A bogie hangs from two upright lugs under a crawler's beam. This piece ties the lugs together against side force.

- Datum: the pivot axis, which runs across the machine. The beam's floor is 55 mm above it.
- Lugs: inner faces 170 mm apart. Seen from the side, each has two foot corners of 10 mm radius, centred 80 mm apart and 42 mm below the pivot, and widens from them at about 57 degrees to 230 mm at the beam. Between the corners a narrower tongue hangs on down, to 113 mm below the pivot.
- A pivot boss, 76 mm across, runs through both lugs.
- Two 45 mm bars swing below, 96 mm from the pivot. They rise to 35 degrees below the horizontal on either side.
- Side force: up to 29 kN when the machine turns with its weight on one bogie.
- Mud and water must not stay inside.
- 640 a year.

Two lugs on their own would lean over together under a side force. A web along their edges makes them a box with the beam's floor.

One strip with two bends does this, where three plates would need two more seams. It is 6 mm S235, which bends easily, laser cut and folded on a press brake with a 10 mm inside radius. The legs rise at 57 degrees, parallel to the lugs' flanks. The stress is low: 29 kN over two legs of 170 × 6 mm is 14 MPa in shear.

The web's legs lie 6 mm inside the lugs' flanks, which leaves a ledge for a fillet weld, and under its floor the tongues leave a wider one. Its floor passes 2 mm under the boss, and the legs stop 2 mm short of the beam, so that neither keeps the web from its place between the lugs. The swinging bars clear it by about 13 mm.

A slot at the lowest point, 20 mm wide and 60 mm long along the machine, lets water and mud out of the box. A round 20 mm hole would let out water, but not mud: it would lie right under the boss, which leaves a slit of only 2 to 3 mm above it. At the slot's ends the gap to the boss grows to 12 mm. These lie close to the bends and may draw a little in folding, which does a drain no harm. The legs, which carry the side force, stay whole.

The model, in FreeCAD:

```python
"""Lug web, about the middle of the pivot axis: z runs along that axis, and y points up."""

import math
import FreeCAD as App
import Part
from FreeCAD import Vector

BOGIE_SWING = 15  # each way from level
PIVOT_DROP = 55  # a pivot under the beam
WEEP_L, WEEP_W = 60, 20  # a slot along the machine: at its ends the gap under the boss is 12, so that mud can pass
LUG_IN = 85
LUG_TOP = 230
LUG_FOOT = 80
LUG_LOW = 52
LUG_R = 10
TONGUE_R, TONGUE_WRAP = 5, 50  # the lug's tongue hangs between the stop bars and has a seat for each
WEB_T, WEB_R, WEB_INSET, WEB_GAP = 6, 10, 6, 2
STOP_D = 45
STOP_REACH = 96
STOP_ANGLE = 40


def tan(degrees):
    return math.tan(math.radians(degrees))


def polar(radius, degrees):
    return radius * math.cos(math.radians(degrees)), radius * math.sin(math.radians(degrees))


def turned(x, y, degrees):
    c, s = polar(1, degrees)
    return x * c - y * s, x * s + y * c


STOP_BARS = [polar(STOP_REACH, s * STOP_ANGLE - 90) for s in (-1, 1)]


def headings(circles):
    """The direction, in degrees, in which a band leaves each circle for the next."""
    pairs = zip(circles, circles[1:] + circles[:1])
    return [math.degrees(math.atan2(b[1] - a[1], b[0] - a[0]) - math.asin(max(-1, min(1, (b[2] - a[2]) / math.dist(a[:2], b[:2]))))) for a, b in pairs]


def touch(circle, heading):
    dx, dy = polar(circle[2], heading - 90)
    return circle[0] + dx, circle[1] + dy


def lug_circles():
    """From the tongue's tip through a stop bar's seat and the foot up to the beam, and down the other side."""
    seat = turned(*STOP_BARS[1], -BOGIE_SWING)
    dx, dy = polar(STOP_D / 2 + TONGUE_R, TONGUE_WRAP)
    half = [(seat[0] - dx, seat[1] - dy, TONGUE_R), (*seat, -STOP_D / 2), (LUG_FOOT / 2, LUG_R - LUG_LOW, LUG_R), (LUG_TOP / 2, PIVOT_DROP, 0)]
    return half + [(-x, y, radius) for x, y, radius in reversed(half)]


def web_sizes():
    """The lug web's slope, the centre of its right bend, and the length of its legs."""
    slope = headings(lug_circles())[2]
    outside = WEB_R + WEB_T
    x, y = LUG_FOOT / 2 - (outside + WEB_INSET - LUG_R) * tan(slope / 2), WEB_INSET - LUG_LOW + outside
    return slope, (x, y), (PIVOT_DROP - WEB_GAP - touch((x, y, WEB_R), slope)[1]) / polar(1, slope)[1]


slope, (x, y), leg = web_sizes()
edges = []
sides = []
for radius in (WEB_R, WEB_R + WEB_T):
    start, middle, end = [Vector(*touch((x, y, radius), way), -LUG_IN) for way in (0, slope / 2, slope)]
    root = Vector(0, y - radius, -LUG_IN)
    tip = end + Vector(*polar(leg, slope), 0)
    edges += [
        Part.LineSegment(root, start).toShape(),
        Part.Arc(start, middle, end).toShape(),
        Part.LineSegment(end, tip).toShape(),
    ]
    sides.append((root, tip))
for inner, outer in zip(*sides):
    edges.append(Part.LineSegment(inner, outer).toShape())
profile = Part.Face(Part.Wire(Part.sortEdges(edges)[0]))
half = profile.extrude(Vector(0, 0, 2 * LUG_IN))
web = half.fuse(half.mirror(Vector(0, 0, 0), Vector(1, 0, 0))).removeSplitter()

weep_r = WEEP_W / 2
weep_x = WEEP_L / 2 - weep_r
a, b = Vector(-weep_x, 0, -weep_r), Vector(weep_x, 0, -weep_r)
c, d = Vector(weep_x, 0, weep_r), Vector(-weep_x, 0, weep_r)
slot = Part.Wire([
    Part.LineSegment(a, b).toShape(),
    Part.Arc(b, Vector(WEEP_L / 2, 0, 0), c).toShape(),
    Part.LineSegment(c, d).toShape(),
    Part.Arc(d, Vector(-WEEP_L / 2, 0, 0), a).toShape(),
])
web = web.cut(Part.Face(slot).extrude(Vector(0, -LUG_LOW, 0)))

result = web
Part.show(result)
```
